A solar toy's motor runs at 1,600 rpm loaded and 2,200 rpm free, with at most 0.46 mN·m. We need the small gear on its shaft, for a 6:1 reduction.

Measure everything from the motor's front face, outward. A boss with the bearing bush ends at 0.8 mm and must not be rubbed. The plain 2 mm shaft ends at 6.8 mm. The mating gear has 60 teeth, module 0.5, 20° pressure angle, profile shift -0.3, tip radius 15.53 mm and root radius 14.18 mm. Its axis is 17.73 mm away. Its 2 mm face lies from 5.8 to 7.8 mm, but a child assembles it, so allow 1 mm of error each way. The next part outward begins at 12 mm.

The gear is pushed on once, by hand, with no gauge for depth. It runs dry and open. Quantity is 100,000 a year.

A 6:1 ratio with 60 teeth means 10 teeth here. I mould them in acetal, which runs dry against plastic or steel. A profile shift of +0.4 thickens the roots of so small a gear. The tip radius is 3.2 mm and the root radius 1.93 mm, leaving 0.3 mm or so of clearance at both roots.

The body is 7 mm long. With the shaft bottomed in a 4.8 mm deep bore, it stands from 2 to 9 mm: 1.2 mm clear of the boss, and past the mating face by more than 1 mm at each side. The floor sets the depth, so no gauge is needed.

The last 1.5 mm of the bore is 1.94 mm and grips. Ahead of it, a 2.03 mm guide keeps the gear square and leaves 0.9 mm of wall under the roots. A 1 mm hole through the closed end lets trapped air out.

The model, in CadQuery:

```python
"""Pinion. Its outer end, 9 mm from the motor's front face, is z = 0; the motor's shaft enters from +Z."""

from math import acos, cos, degrees, pi, radians, sin, tan
import cadquery as cq

PUSH_D = 1.94  # grips a rod
GUIDE_D = 2.03  # a hub slides on this part of its bore, which keeps it square
PINION_GRIP = 1.5
VENT_D = 1  # in the floor of a blind bore
LEAD_IN = 0.3
MODULE, PRESSURE_ANGLE = 0.5, 20
PINION_TEETH, PINION_L = 10, 7
PINION_FORM = (0.4, 1, 1.55)
PINION_BORE = 4.8  # the shaft stops on its floor, which keeps the pinion off the motor's bush


def polar(radius, angle):
    return radius * cos(radians(angle)), radius * sin(radians(angle))


def push_bore(grip, mouth, end, lead_in=LEAD_IN):
    """A hub's bore along Z, to be subtracted: a lead-in, a guide, and at the far end a short length that grips."""
    way = 1 if end > mouth else -1
    tight = end - way * grip
    entry = [(0, mouth), (GUIDE_D / 2 + lead_in, mouth), (GUIDE_D / 2, mouth + way * lead_in), (GUIDE_D / 2, tight - way * LEAD_IN)]
    return (
        cq.Workplane("XZ")
        .polyline([*entry, (PUSH_D / 2, tight), (PUSH_D / 2, end), (0, end)])
        .close()
        .revolve(360, (0, 0), (0, 1))
    )


def gear_outline(teeth, shift, addendum, dedendum):
    """Involute teeth with round roots; the first tooth points along X."""
    alpha, pitch_r, step = radians(PRESSURE_ANGLE), MODULE * teeth / 2, 360 / teeth
    base_r, tip_r, root_r = pitch_r * cos(alpha), pitch_r + MODULE * (addendum + shift), pitch_r - MODULE * (dedendum - shift)
    thick = MODULE * (pi / 2 + 2 * shift * tan(alpha))
    start_r = max(base_r, root_r + 0.3 * MODULE)
    flank = []
    for k in range(5):
        radius = start_r + (tip_r - start_r) * (k / 4) ** 1.5
        roll = acos(min(base_r / radius, 1))
        flank.append((radius, degrees(thick / 2 / pitch_r + tan(alpha) - alpha - tan(roll) + roll)))
    outline = cq.Workplane("XY").moveTo(*polar(start_r, -flank[0][1]))
    for middle in (k * step for k in range(teeth)):
        rising, falling = ([polar(radius, middle + side * half) for radius, half in flank] for side in (-1, 1))
        outline = (
            outline.spline(rising[1:], includeCurrent=True)
            .threePointArc(polar(tip_r, middle), falling[-1])
            .spline(falling[-2::-1], includeCurrent=True)
            .threePointArc(polar(root_r, middle + step / 2), polar(start_r, middle + step - flank[0][1]))
        )
    return outline.close()


pinion = (
    gear_outline(PINION_TEETH, *PINION_FORM)
    .extrude(PINION_L)
    .cut(push_bore(PINION_GRIP, PINION_L, PINION_L - PINION_BORE))
    .cut(cq.Workplane("XY").circle(VENT_D / 2).extrude(PINION_L))
)

result = pinion
```
